Design the spoke-side half of a two-piece bicycle brake caliper. Zero is the rotor's middle plane, which is also the joint, on the piston's axis; z is negative toward the spokes, and the part must stay within 22 mm.

- Piston 20.94 mm in diameter, from z = -5.15 to -14.25, with a square seal 1.65 wide and 1.8 thick that must also draw it back.
- Pad plate 30.6 mm long in y, bearing on this part with the braking drag; M3 pad pin at (18.5, 0).
- 160 x 1.8 mm rotor, centre at (-70.7, -9.6).
- Two M5 screws from the other half at (9.2, 22.3) and (14, -20.8), reaching 9 mm in.
- Oil crosses to the other half at (19.8, 25.8) through a 6.5 x 1 mm O-ring.
- A 5 mm hose with an M8 x 0.75 nut leaves toward +y.

Peak pressure is 200 bar. Outdoors; 100,000 a year.

200 bar on the 21 mm cylinder is 6.9 kN, so this is a 6061 forging aged to T6, machined from the joint side but for the hose port. The cylinder ends at z = -14.8 and the crown at -18.3. As a clamped plate, the 3.5 mm floor sees about 135 MPa, half of yield.

The seal groove is 24 mm in diameter, which squeezes the seal by 15%. A 0.4 mm chamfer on its pad side lets the seal flex and pull the piston back.

The pocket is 31 mm long, 0.2 mm clear of the plate at each end, so its walls take the drag. The face is relieved 2 mm deep to an 81 mm radius for the rotor.

The hose port lies along the rotor at z = -13 in a boss that reaches 19.1 mm; a port out of the back would pass 22. A slanted 2.5 mm drilling joins the cylinder to the crossover, starting on a 60° cone so that the drill enters square. The O-ring's recess is 0.8 mm deep.

The model, in build123d:

```python
"""Inner half."""

from functools import cache
from math import acos, cos, degrees, radians, sin, sqrt, tan
from build123d import *

FORGE_DRAFT = 3
FORGE_STOCK = 1
POINT = tan(radians(31))  # depth of a drill's point for each mm of radius
UP = (0, 0, 1)
DOWN = (0, 0, -1)
OUT = (0, -1, 0)
PORT_DEPTH = 11
PORT_DRILL = 7.2
PASSAGE_D = 2.5
HALF_H = 18.3
WAIST = [(-17.3, 0), (-13, -11.5), (-5, -16.8), (2.5, -20.3), (7, -25.5), (13, -29.5), (20.5, -28.2), (23.5, -22), (20.5, -14.5), (17, -7), (16, 0),
         (17.3, 8), (22, 16), (26.5, 24), (25.7, 29.3), (20, 32.3), (11, 31), (3.5, 27.5), (0, 21.5), (-5, 16.8), (-13, 11.5)]
INNER_CROWN = [(-12.3, 0), (-9.3, -8.3), (-3.5, -13), (1.5, -15.3), (5, -17), (8.5, -17.5), (12, -17), (13.5, -14), (13.3, -10), (12.3, -5), (12, 0),
               (12.5, 5), (13.5, 10), (15, 15), (14.5, 19), (11.5, 21.5), (7.5, 21.5), (4, 19.5), (1, 16.5), (-3.5, 13), (-9.3, 8.3)]
RELIEF_R, RELIEF_Z, RELIEF_Y = 81, 2, 33.5  # room for a 160 x 1.8 mm rotor
POCKET_Y, POCKET_Z, CYLINDER_D, CYLINDER_Z = 15.5, 5.5, 21, 14.8
SEAL_Z = 7
SEAL_GROOVE_W = 2.3
SEAL_GROOVE_D = 24
ROLLBACK = 0.4  # the seal flexes into this chamfer and draws the piston back
BRIDGE_SCREWS = [(9.2, 22.3), (14, -20.8)]
BLEED_AT = (19.8, 25.8)
SPOT_D = 6.2
SLANT_ANGLE = 64
CROSSOVER_D = 8.6
CROSSOVER_DEPTHS = (9, 6)
RING_ROOM = 0.8  # depth of the recess for a 1 mm O-ring
PORT, PORT_Z, PORT_END = Pos(1.5, 0) * Rot(Z=7), -13, 41  # the hose enters along y of this frame
PAD_PIN_X = 18.5
LUG_Z = 9
MOUNT_ANGLE = -23
MOUNT = Rot(Z=MOUNT_ANGLE)
FRAME_SPACING = 51
FRAME_MID = (-22, 4.1)
FRAME_ANGLE = 84.5
AXLE_NEAR, AXLE_FAR = 39.9, 78.1  # from the rear wheel's axle to the frame holes, international standard


def polar(radius, angle, centre=(0, 0)):
    return (centre[0] + radius * cos(radians(angle)), centre[1] + radius * sin(radians(angle)))


def aim(at, along):
    return Plane(at, z_dir=along).location


def point(frame, *xyz):
    return list((frame * Pos(*xyz)).position)


def way(frame, *xyz):
    return list((frame * Pos(*xyz)).position - frame.position)


def drafted(sketch, height, angle, both=False):
    """The sketch raised along z (lowered, if height is negative), with walls that lean in."""
    with BuildPart() as part:
        extrude(sketch, abs(height), dir=UP)
        draft(part.faces().filter_by(lambda f: abs(f.normal_at().Z) < 0.01), Plane.XY, angle)
        if both or height < 0:
            mirror(about=Plane.XY, mode=Mode.ADD if both else Mode.REPLACE)
    return part.part


def turned(profile):
    """A solid of revolution about z from (radius, z) points."""
    with BuildPart() as part:
        with BuildSketch(Plane.XZ):
            Polygon(*profile, align=None)
        revolve(axis=Axis.Z)
    return part.part


def rod(at, along, d, length, end_d=None):
    return aim(at, along) * turned([(0, 0), (d / 2, 0), ((end_d or d) / 2, length), (0, length)])


def drilled(at, along, d, depth, tap=0, tap_depth=0, countersink=0, ream=0, pitch=None):
    """What a drill takes out; a thread stands at its major diameter."""
    r = (ream or d) / 2
    wall = [(countersink / 2, 0), (r, countersink / 2 - r)] if countersink else [(r, 0)]
    if tap:
        wall = [(tap / 2, 0), (tap / 2, tap_depth), (r, tap_depth)]
    return aim(at, along) * turned([(0, -0.5), (wall[0][0], -0.5), *wall, (r, depth), (0, depth + r * POINT)])


def hose_port(at, along, passage):
    """M8 x 0.75 for a 5 mm brake hose; a 90 degree seat closes the olive on it"""
    return [dict(at=at, along=along, d=PORT_DRILL, depth=PORT_DEPTH, tap=8, pitch=0.75, tap_depth=PORT_DEPTH - 1.5),
            dict(at=tuple(Vector(at) + Vector(along) * PORT_DEPTH), along=along, d=PASSAGE_D, depth=passage, countersink=PORT_DRILL)]


FRAME_HOLES = [polar(r, FRAME_ANGLE, FRAME_MID) for r in (-FRAME_SPACING / 2, FRAME_SPACING / 2)]
AXLE_ANGLE = FRAME_ANGLE + degrees(acos((AXLE_NEAR ** 2 + FRAME_SPACING ** 2 - AXLE_FAR ** 2) / (2 * AXLE_NEAR * FRAME_SPACING)))
ROTOR_AT = point(MOUNT, *polar(AXLE_NEAR, AXLE_ANGLE, FRAME_HOLES[0]))[:2]


def pillow(crown, side):
    """A half's body: from the waist at the joint face it rounds over into the flat crown."""
    with BuildPart() as part:
        for rise in (0, 0.3, 0.6, 0.82, 0.95, 1):
            blend = 0.3 * rise + 0.7 * (1 - sqrt(1 - (0.98 * rise) ** 2)) / 0.8
            with BuildSketch(Plane.XY.offset(side * (rise * (HALF_H + FORGE_STOCK) - FORGE_STOCK))):
                with BuildLine():
                    points = [Vector(w) + (Vector(c) - Vector(w)) * blend for w, c in zip(WAIST, crown)]
                    add(Edge.make_spline(points, periodic=True, parameters=list(range(len(points) + 1))))
                make_face()
        loft()
        with BuildPart() as lug:
            with BuildSketch(Plane.XY.offset(-side * FORGE_STOCK)):
                with Locations((PAD_PIN_X - 3, 0)):
                    SlotOverall(15, 9)
            extrude(amount=side * (LUG_Z + FORGE_STOCK), taper=FORGE_DRAFT)
            fillet(lug.edges().group_by(Axis.Z)[-1 if side > 0 else 0], 1)
        fillet([e for e in part.edges(Select.NEW) if side * e.center().Z > 0], 2)
    return part.part


def beam(frame, x, y0, y1, width, side, height, radius, rounded=Axis.Y):
    """A drafted bar that stands on the parting; its top edges along one axis are rounded."""
    with BuildSketch() as plan:
        Rectangle(width, abs(y1 - y0))
    bar = drafted(plan.sketch, side * (height + FORGE_STOCK), FORGE_DRAFT)
    top = bar.edges().group_by(Axis.Z)[-1 if side > 0 else 0].filter_by(rounded)
    return frame * Pos(x, (y0 + y1) / 2, -side * FORGE_STOCK) * bar.fillet(radius, top)


@cache
def inner_forging():
    with BuildPart() as part:
        add(pillow(INNER_CROWN, -1))
        add(beam(PORT, 0, 6, PORT_END + 0.7, 13.6, -1, 6.1 - PORT_Z, 5.6))  # hose boss
        for at in BRIDGE_SCREWS:
            with BuildPart() as boss:
                add(rod((*at, -4), DOWN, 11.2, 11, 10))
                fillet(boss.edges().group_by(Axis.Z)[0], 1.5)
    return part.part


def machine_half(forging, side):
    """Joint face, room for the rotor, pad pocket, cylinder and seal groove."""
    with BuildPart() as part:
        add(forging)
        split(bisect_by=Plane.XY, keep=Keep.TOP if side > 0 else Keep.BOTTOM)
        with BuildSketch():
            with Locations(tuple(ROTOR_AT)):
                Circle(RELIEF_R)
            with Locations((0, RELIEF_Y)):
                Rectangle(70, 30, align=(Align.CENTER, Align.MIN))
        extrude(amount=RELIEF_Z, both=True, mode=Mode.SUBTRACT)
        Box(70, 2 * POCKET_Y, 2 * POCKET_Z, mode=Mode.SUBTRACT)
        Cylinder(CYLINDER_D / 2, 2 * CYLINDER_Z, mode=Mode.SUBTRACT)
        add(rod((0, 0, side * SEAL_Z), (0, 0, side), SEAL_GROOVE_D, SEAL_GROOVE_W), mode=Mode.SUBTRACT)
        add(rod((0, 0, side * SEAL_Z), (0, 0, -side), CYLINDER_D + 2 * ROLLBACK, ROLLBACK, CYLINDER_D), mode=Mode.SUBTRACT)
    return part.part


SPOT_DEPTH = SPOT_D / 2 * sqrt(3)


def crossover(z, along, depth):
    """The passage across the joint, with a 60 degree mouth whose flank stands square to the slanted drill."""
    return aim((*BLEED_AT, z), along) * turned([(0, 0), (SPOT_D / 2, 0), (0, SPOT_DEPTH)]) + drilled((*BLEED_AT, 0), along, PASSAGE_D, depth)


def passage(side, z):
    """The slanted drilling from the crossover's cone to the back of a cylinder."""
    start = Vector(*BLEED_AT, side * (z + 0.1))
    run = Vector(*polar(CYLINDER_D / 2, SLANT_ANGLE), side * (CYLINDER_Z - 0.3)) - start
    return dict(at=tuple(start + run.normalized() * 2.5), along=tuple(run.normalized()), d=PASSAGE_D, depth=run.length - 2.5)


INNER_HOLES = [
    *[dict(at=(*at, 0), along=DOWN, d=4.2, depth=12, tap=5, tap_depth=10.5) for at in BRIDGE_SCREWS],
    dict(at=(PAD_PIN_X, 0, -POCKET_Z), along=DOWN, d=2.5, depth=6, tap=3, tap_depth=5),
    *hose_port(point(PORT, 0, PORT_END, PORT_Z), way(PORT, *OUT), 22),
    passage(-1, RING_ROOM),
]

with BuildPart() as part:
    add(machine_half(inner_forging(), -1))
    add(rod((*BLEED_AT, 0), DOWN, CROSSOVER_D, RING_ROOM), mode=Mode.SUBTRACT)
    add(crossover(-RING_ROOM, DOWN, CROSSOVER_DEPTHS[1]), mode=Mode.SUBTRACT)
    for hole in INNER_HOLES:
        add(drilled(**hole), mode=Mode.SUBTRACT)

result = part.part
```
